A wheel clamp must be mounted on a robot's rotary union. The union's face follows ISO 9409-1-125-6-M10: 160 mm across, with a recess of 80 mm, 6 mm deep, six holes for M10 on a 125 mm circle and a 10 mm pin on the same circle. The clamp's foot is a steel plate 110 mm square and 15 mm thick, with a square opening of 81 mm between the four posts that are welded into its corners, and four 6.6 mm holes on a 97 mm circle. It has to lie flat over the union's screws. An air cylinder begins 39 mm above the union's face. The joint passes 490 N m of torque, with peaks of 1225 N m, and 0.7 kN m of bending, in a dry workshop. Every gram here rides at the end of the arm. Production is 12 a year.

The two bolt circles differ, and the foot plate covers part of the M10 heads. A plate between them solves both. It is 16 mm thick, and the heads sink 10.5 mm into it, below its face. Four M6 threads take the clamp's foot.

Bending of 0.7 kN m puts about 4.3 kN on the worst M6 screw, and some 15 mm of thread in 6061-T6 holds that. Four such screws should not also carry the torque. A square boss, 80.8 mm wide and 8 mm high, therefore stands in the foot's opening. If only the last 17 mm of each side bears, 490 N m gives about 31 MPa, and the peak of 1225 N m about 78 MPa. The aluminium yields at some 275 MPa, so the boss holds both.

A 5 mm spigot centres the plate in the 80 mm recess, and a reamed hole takes the pin. Most of the shape is round, so it is turned, and the boss is squared afterwards. The 60 mm bore and the aluminium keep it light.

The part in build123d (millimetres):

```python
"""Clamp adapter."""

import math
from collections import namedtuple
from build123d import *

SLIP = 0.04
STOCK = 3
LEAD = 1
PITCH = {3: 0.5, 4: 0.7, 5: 0.8, 6: 1, 8: 1.25, 10: 1.5, 12: 1.75, 16: 2, 20: 2.5, 24: 3}
TAP_DRILL = {3: 2.5, 4: 3.3, 5: 4.2, 6: 5, 8: 6.8, 10: 8.5, 12: 10.2, 16: 14, 20: 17.5, 24: 21}
CLEAR = {3: 3.4, 4: 4.5, 5: 5.5, 6: 6.6, 8: 9, 10: 11, 12: 13.5, 16: 17.5, 20: 22}
SINK = {8: 18.2}
X, Y, Z, ORIGIN = Vector(1, 0, 0), Vector(0, 1, 0), Vector(0, 0, 1), Vector(0, 0, 0)
CUT = Mode.SUBTRACT


def facing(way, at=ORIGIN):
    """The plane through a point that looks along way; its x is the piece's x, or y if it looks along x."""
    return Plane(at, x_dir=Y if abs(way.X) > 0.9 else X, z_dir=way)


def polar(radius, angle):
    return radius * math.cos(math.radians(angle)), radius * math.sin(math.radians(angle))


def ring(count, pcd, start=0):
    return [polar(pcd / 2, start + 360 * k / count) for k in range(count)]


def square(x, y=None):
    return [(i * x, j * (y or x)) for i, j in ((1, 1), (-1, 1), (-1, -1), (1, -1))]


def spots(plane, points, z=0):
    return [plane.from_local_coords((x, y, z)) for x, y in points]


def outline(corners, radius=0):
    """A closed sketch; a corner is (x, y), or (x, y, its own radius)."""
    points = [c[:2] for c in corners]
    clockwise = sum(a[0] * b[1] - a[1] * b[0] for a, b in zip(points, points[1:] + points[:1])) < 0
    with BuildSketch() as sketch:
        Polygon(*points[:: -1 if clockwise else 1], align=None)
        for x, y, *own in corners:
            if r := own[0] if own else radius:
                fillet(sketch.vertices().sort_by_distance((x, y, 0))[0], r)
    return sketch.sketch


def discs(d, points=((0, 0),)):
    with BuildSketch() as sketch:
        with Locations(*points):
            Circle(d / 2)
    return sketch.sketch


def prism(sketch, z0, z1, plane=Plane.XY, draft=0, mode=Mode.ADD):
    """Extrudes a sketch from z0 to z1 of a plane; with draft it narrows toward z1."""
    way = plane.z_dir * math.copysign(1, z1 - z0)
    faces = [f if f.normal_at().dot(way) > 0 else -f for f in (plane.offset(z0) * sketch).faces()]
    return extrude(faces, abs(z1 - z0), taper=draft, mode=mode)


def turned(profile, plane=Plane.XY, mode=Mode.ADD):
    """Revolves a half section of (radius, z) about a plane's normal."""
    section = Plane(plane.origin, x_dir=plane.x_dir, z_dir=-plane.y_dir) * outline(profile)
    return revolve(section.faces(), Axis(plane.origin, plane.z_dir), mode=mode)


def stepped(outside, inside=(), lead=0.5):
    """The half section of a turned piece, from (diameter, from z, to z) steps with z rising; ends and mouths get a lead-in."""
    def side(steps, sign):
        points = []
        for k, (d, z0, z1) in enumerate(steps):
            low = lead if d and (k == 0 or sign * (d - steps[k - 1][0]) > 4 * lead and steps[k - 1][0]) else 0
            high = lead if d and (k == len(steps) - 1 or sign * (d - steps[k + 1][0]) > 4 * lead and steps[k + 1][0]) else 0
            points += [(d / 2 - sign * low, z0), (d / 2, z0 + low), (d / 2, z1 - high), (d / 2 - sign * high, z1)]
        return list(dict.fromkeys(points))
    return side(outside, 1) + side(inside or [(0, outside[0][1], outside[-1][2])], -1)[::-1]


Land = namedtuple("Land", "way at d inner over spigot", defaults=(0, STOCK + 1, False))  # a round face; spigot: what stands inside it is a fit
Pad = namedtuple("Pad", "way at length width over", defaults=(STOCK + 1,))  # a rectangular face
Bore = namedtuple("Bore", "way at d depth cored fit", defaults=(0, True))  # cored: the hole that is there before
Groove = namedtuple("Groove", "way at bore d width")  # for a circlip; at is its deeper wall
Pocket = namedtuple("Pocket", "way at sketch depth")
Drill = namedtuple("Drill", "way points d depth ream", defaults=(False,))
Tap = namedtuple("Tap", "way points d depth through", defaults=(False,))
Sink = namedtuple("Sink", "way points d depth")  # a countersunk hole for ISO 10642
Seat = namedtuple("Seat", "way points d over")  # a spot face or counterbore with its floor at the points


def drill_tip(d):
    return d / 2 / math.tan(math.radians(59))


def tap_drill_depth(tap):
    return tap.depth + 2 * PITCH[tap.d]


def machine(cuts):
    """Takes machined features from the piece that is being built."""
    for c in cuts:
        if isinstance(c, Land):
            inner = [(c.inner / 2, c.over), (c.inner / 2, 0)]
            turned([(c.d / 2, 0), (c.d / 2, c.over), *inner], facing(c.way, c.at), CUT)
        elif isinstance(c, Pad):
            prism(outline(square(c.length / 2, c.width / 2)), 0, c.over, facing(c.way, c.at), mode=CUT)
        elif isinstance(c, Bore):
            mouth = [(c.d / 2, -LEAD), (c.d / 2 + LEAD, 0)] if c.fit else [(c.d / 2, 0)]
            turned([(0, -c.depth), (c.d / 2, -c.depth), *mouth, (0, 0)], facing(c.way, c.at), CUT)
        elif isinstance(c, Groove):
            prism(discs(c.d), 0, c.width, facing(c.way, c.at), mode=CUT)
        elif isinstance(c, Pocket):
            prism(c.sketch, 0, -c.depth, facing(c.way, c.at), mode=CUT)
        else:
            r = c.d / 2
            if isinstance(c, Seat):
                profile = [(0, 0), (r, 0), (r, c.over), (0, c.over)]
            elif isinstance(c, Sink):
                r, mouth = CLEAR[c.d] / 2, SINK[c.d] / 2
                profile = [(0, -c.depth), (r, -c.depth), (r, r - mouth), (mouth, 0), (0, 0)]
            elif isinstance(c, Drill):
                profile = [(0, -c.depth - drill_tip(c.d)), (r, -c.depth), (r, 0), (0, 0)]
            else:
                core, deep = TAP_DRILL[c.d], tap_drill_depth(c)
                rest = [(0, -c.depth)] if c.through else [(0, -deep - drill_tip(core)), (core / 2, -deep), (core / 2, -c.depth)]
                profile = [*rest, (r, -c.depth), (r, 0), (0, 0)]
            hole = turned(profile, mode=Mode.PRIVATE)
            add([facing(c.way, p).location * hole for p in c.points], mode=CUT)


FLANGE_D = 160
FLANGE_PILOT = 80
FLANGE_SCREWS = ring(6, 125)
FLANGE_DOWEL = polar(62.5, 90)
FLANGE_DOWEL_D = 10
ADAPTER = 16
ADAPTER_BOSS = 8
FRAME_SCREWS = ring(4, 97)
POST_WALL = 5
POST_HALF = 45.5
ADAPTER_PLATE = stepped([(FLANGE_PILOT - SLIP, -5, 0), (FLANGE_D, 0, ADAPTER), (118, ADAPTER, ADAPTER + ADAPTER_BOSS)], [(60, -5, ADAPTER + ADAPTER_BOSS)], 1)


def frame_window():
    """What fits between the posts."""
    return outline(square(POST_HALF - POST_WALL - 0.1), 3)


def adapter_cuts():
    heads = spots(Plane.XY, FLANGE_SCREWS, ADAPTER - 10.5)
    return [Seat(Z, heads, 17.5, 10.5), Drill(Z, heads, CLEAR[10], 7), Drill(Z, spots(Plane.XY, [FLANGE_DOWEL], ADAPTER), FLANGE_DOWEL_D, ADAPTER + 1, True), Tap(Z, spots(Plane.XY, FRAME_SCREWS, ADAPTER), 6, ADAPTER + 1, True)]


with BuildPart() as adapter:
    turned(ADAPTER_PLATE)
    prism(discs(FLANGE_D).face() - frame_window().face(), ADAPTER, ADAPTER + ADAPTER_BOSS, mode=CUT)
    machine(adapter_cuts())

result = adapter.part
```
